Smoke leaves a barrel grill through this pipe, which stands upright at the rear of the shut lid; 20,000 a year. Measure from the lid's axis. The pipe's centreline is 108 mm behind it. The pipe is joined to a curved plate under the lid's skin, whose inner face has a radius of 189.3 mm, and has to reach through it all round. That plate is 100 mm wide. On the mouth a flat disc of 76 mm swings aside on a pivot 21 mm from the centreline, and must cover the mouth when shut. The pivot's lug, an angle 16 mm wide, is welded inside the mouth. We want at least 3,000 mm2 of free bore. The lid tips back 88 degrees, and if it drops the jolt pushes sideways on the pipe with some 30 N, about 100 mm above the skin. Expect hot smoke and rain.

A stock welded tube of 70 × 1 mm in S235 gives a bore of 68 mm, or 3,630 mm2. The 76 mm cap overlaps it by 3 mm all round, and the 100 mm plate leaves 15 mm each side for the weld. The jolt of 30 N × 100 mm over a section modulus of 3,700 mm3 is under 1 MPa, so 1 mm is chosen for welding and not for strength.

The mouth is cut square, 315 mm above the lid's axis, so the cap lies flat. But on a pivot 21 mm from the centreline it doesn't swing clear. Half a turn puts its centre 42 mm from the pipe's, where it still covers some 1,220 mm2 of the bore and leaves 2,400 mm2 free, 600 short of the 3,000 wanted. So the designers of the cap and its lug are asked to move the pivot outside the pipe, to 46 mm from the centreline on the side towards the lid's axis, on a lug on the outer wall and with an ear on the cap to reach it, 16 mm wide and running 8 mm past the pivot. That lug can't be welded on, as the pipe and its plate go in from under the lid, through a hole in the skin that fits closely round the pipe. Its leg is curved to the wall and held by two M5 screws, one above the other with their heads inside, put in once the pipe stands in the lid. Half a turn then bares the whole bore but for these heads, which take less than 50 mm2. The pipe's holes for the two screws are 5.5 mm wide and lie 22 and 38 mm under the mouth, low enough for the nuts outside to stay clear of the pivot's screw and nut.

The foot meets a curved plate, but needn't be coped to it. One straight saw cut at 34.5 degrees, the skin's slope there, is set deep enough for the tube to come through the plate all round, by at least 0.5 mm. The weld is made along that edge from below. The tube and its plate are then painted together with silicone paint.

The model, in CadQuery, with the holes for the outer lug's two screws:

```python
"""Chimney, upright. The origin is on its centreline, level with the lid's axis, which lies 108 mm away towards -Y."""

from math import radians, sin
import cadquery as cq

LID_T = 0.6
SHEET = 0.8
BOWL_R = 188
REAR_GAP = 0.5
LID_R = BOWL_R + 2 * SHEET + REAR_GAP + LID_T
CHIMNEY_ANGLE = -34.5
CHIMNEY_D = 70
CHIMNEY_WALL = 1
CHIMNEY_TOP = 315  # over the lid's axis
CHIMNEY_FOOT = LID_R - 8  # its mitred end, from the lid's axis
CHIMNEY_Y = -(LID_R - LID_T) * sin(radians(CHIMNEY_ANGLE))
M5_HOLE = 5.5
LUG_HOLES = (22, 38)  # under the mouth, for the screws of the cap's lug

tube = (
    cq.Workplane("XY")
    .circle(CHIMNEY_D / 2)
    .circle(CHIMNEY_D / 2 - CHIMNEY_WALL)
    .extrude(CHIMNEY_TOP)
)

# everything under the mitred end
below = (
    cq.Workplane("XY", origin=(0, -CHIMNEY_Y, 0))
    .transformed(rotate=(CHIMNEY_ANGLE, 0, 0))
    .workplane(offset=CHIMNEY_FOOT)
    .rect(2 * CHIMNEY_TOP, 2 * CHIMNEY_TOP)
    .extrude(-CHIMNEY_TOP)
)

# the cap's lug is screwed to the outer wall, on the side towards the lid's axis
lug_holes = (
    cq.Workplane("XZ")
    .pushPoints([(0, CHIMNEY_TOP - drop) for drop in LUG_HOLES])
    .circle(M5_HOLE / 2)
    .extrude(CHIMNEY_D)
)

result = tube.cut(below).cut(lug_holes)
```
